During assembly of a prosthetic hand, a 6 mm hexagonal steel bar is pushed through the index finger and clamped there. The fitter needs something on the bar that sets how far it goes in, and stays put until the clamp is tight. Afterwards it has no load.

It sits against the finger's side face; call that zero. A moving link passes the bar at 4.0 mm. A pin head that travels with the bar lies 5.5 mm from the bar's axis. The bar measures 6.93 mm over its corners and must not be machined. The part must be adjustable with a small hex key, and stay in the hand for later refitting. One per hand, 200 yearly.

An adjustable stop on an unmachined bar suggests a ring with a set screw. It carries nothing once the finger is clamped, so it is turned from 6061 and left plain.

The 7 mm bore slides over the hexagon's corners with 0.07 mm to spare. That saves broaching a hexagonal hole.

The outside is 10 mm, which leaves 0.5 mm to the pin head. The width is 3.6 mm, 0.4 mm short of the passing link.

One radial M2 thread sits in the middle of the width. The 1.5 mm wall gives nearly four turns, enough to hold position by hand. A screw 2 mm long reaches a flat of the bar, 3 mm from its axis, and ends flush with the outside, so nothing stands out toward the pin head.

The part in CadQuery (millimetres):

```python
"""Cross collar. Sets the place of the cross bar in the index finger before its ears are clamped."""

import cadquery as cq

CROSS_COLLAR_D = 10
CROSS_COLLAR_BORE = 7
CROSS_COLLAR_W = 3.6


def sleeve(outside, bore, length, edge=0.2):
    return (
        cq.Workplane("XY")
        .circle(outside / 2)
        .circle(bore / 2)
        .extrude(length)
        .edges("%CIRCLE")
        .chamfer(edge)
    )


# Radial hole through the +Y wall only
hole = (
    cq.Workplane("XZ", origin=(0, 0, CROSS_COLLAR_W / 2))
    .circle(2 / 2)
    .extrude(-CROSS_COLLAR_D)
)

result = sleeve(CROSS_COLLAR_D, CROSS_COLLAR_BORE, CROSS_COLLAR_W).cut(hole)
```
